Screws can't hold in a drone's foam hull, so each M3 screw needs something set in the foam to pull on. Eight of these places lie in ribs, centred on the rib, which is 25 mm wide at the narrowest of them, and six of these straddle a cable groove 9 mm wide that has to stay free beyond 8 mm from the surface; at least 3.5 mm of foam must remain on each side. A screw enters from the open face through a thin plate, may be undone many times, and in the worst landing one could carry the hull's whole 21 N; each drone has 13 such places, which makes 390 pieces a year.

Foam is weak, so the pull has to spread over a large glued wall. The anchor is a rounded block 20 x 16 mm and 8 mm deep. With a little play for glue that leaves 3.8 mm of foam beside it, and it ends where the cable groove must stay free. The groove takes 9 mm out of each end, which leaves about 40 x 8 = 320 mm² of side wall, so 21 N on one anchor is 0.07 MPa in the glue.

A brass insert takes the repeated screwing, in a 4 mm hole through a boss 8 mm across. The block is cored from the glued side to save weight: a 2 mm face, a 1.2 mm rim and a 1.2 mm rib along the middle remain. A 0.5 mm chamfer on the inner edge leads it into its pocket.

It is printed in PA12 powder. The small pieces fill gaps between larger ones in the same build, so even 390 a year need no mould.

The part in build123d (millimetres):

```python
"""Anchor. Glued into the foam; the screw comes from z = 0."""

from build123d import *

ANCHOR_L = 20
ANCHOR_W = 16
ANCHOR_H = 8
ANCHOR_WALL = 1.2
M3_INSERT = 4

with BuildPart() as anchor:
    with BuildSketch():
        SlotOverall(ANCHOR_L, ANCHOR_W)
        Circle(M3_INSERT / 2, mode=Mode.SUBTRACT)
    extrude(amount=ANCHOR_H)
    chamfer(anchor.faces().sort_by(Axis.Z)[-1].outer_wire().edges(), 0.5)
    with BuildSketch(Plane.XY.offset(2)):  # cored from the glued side
        SlotOverall(ANCHOR_L - 2 * ANCHOR_WALL, ANCHOR_W - 2 * ANCHOR_WALL)
        Circle(M3_INSERT, mode=Mode.SUBTRACT)
        Rectangle(ANCHOR_L, ANCHOR_WALL, mode=Mode.SUBTRACT)
    extrude(amount=ANCHOR_H, mode=Mode.SUBTRACT)

result = anchor.part
```
